People haul a pool robot to the side by its supply cable. Just inside the chassis wall, a strain relief made of two equal pieces must take that pull before it reaches the plug. Design the piece.

- The 15 mm cable lies in a rubber sleeve, 21 mm outside. Grip the sleeve firmly without cutting it.
- The cable leaves through a 26 mm hole in a flat ASA wall, and the sleeve fills that hole.
- Pull: 100 N outward along the cable.
- Two M4 screws with lock nuts draw the pieces together across the cable. Screws are 16 mm long, heads 8 mm, and each nut is 5 mm high.
- Always wet, with chlorine or salt.
- Needed: 12,000 a year.

The pull has to end on the chassis wall, so the clamp must be wider than the 26 mm hole. Each half has flat ears that reach 23 mm to either side of the cable, and these bear on the wall beyond the hole. With ears 4 mm thick, four of them have about 130 mm² of end face, but these faces lean back 1° for the mould, so at most two lie flat on the wall: 64 mm², or 1.6 MPa at 100 N. If the clamp rocks onto the edge where the halves meet, 16 mm of that edge bears, pressed to a width of about 0.4 mm. That makes 16 MPa, still well under the 40 MPa or so at which ASA yields.

The halves close to a 19.4 mm bore. That squeezes the sleeve's 3 mm wall to 2.2 mm, about a quarter, and spreads the grip over 14 mm of cable. When the flat faces meet the squeeze is complete, so tightening further can't crush the cable. Slip is still to be tested. The bore presses 0.8 mm into the rubber, where sharp edges could cut it. So its edges have a 1 mm radius, at both ends and along the flat face, which leaves about 12 mm of full grip.

The screws stand 17.5 mm from the centre, which leaves their heads clear of the saddle, 13 mm in radius. Two ears and a nut take 13 mm of the 16 mm screw. Glass-filled PP stays stiff under the screws and doesn't mind pool water. Parted at its flat face, the half needs only a simple mould.

CAD program (CadQuery, mm):

```python
"""Cable clamp."""

import cadquery as cq

DRAFT = 1.0
CLEAR = {2.9: 3.2, 3.5: 3.9, 4.2: 4.6, 3: 3.4, 4: 4.5, 5: 5.5}
CLAMP_BORE = 19.4
CLAMP_L = 14
CLAMP_T = 4
CLAMP_SCREW_X = 17.5
CLAMP_EDGE_R = 1  # more than the 0.8 that the bore presses into the sleeve


def make_cable_clamp():
    """One half of the strain relief. Its ears bear on the chassis wall when the cable is pulled."""
    reach, saddle = CLAMP_SCREW_X + 5.5, CLAMP_BORE / 2 + 3.3
    footprint = cq.Sketch().rect(2 * reach, CLAMP_L).vertices().fillet(2)
    ears = cq.Workplane("XY").box(3 * reach, 2 * CLAMP_L, CLAMP_T, centered=(True, True, False))
    profile = cq.Workplane("XZ").circle(saddle).extrude(CLAMP_L, both=True).union(ears)
    bore = cq.Workplane("XZ").circle(CLAMP_BORE / 2).extrude(CLAMP_L, both=True)
    screws = (
        cq.Workplane("XY")
        .rarray(2 * CLAMP_SCREW_X, 1, 2, 1)
        .circle(CLEAR[4] / 2)
        .extrude(saddle)
    )
    return (
        cq.Workplane("XY")
        .placeSketch(footprint)
        .extrude(saddle + 1, taper=DRAFT)
        .intersect(profile)
        .cut(bore)
        .faces("%CYLINDER")
        .faces("<Z")
        .edges()
        .fillet(CLAMP_EDGE_R)  # sharp edges would cut the sleeve
        .cut(screws)
    )


result = make_cable_clamp()
```
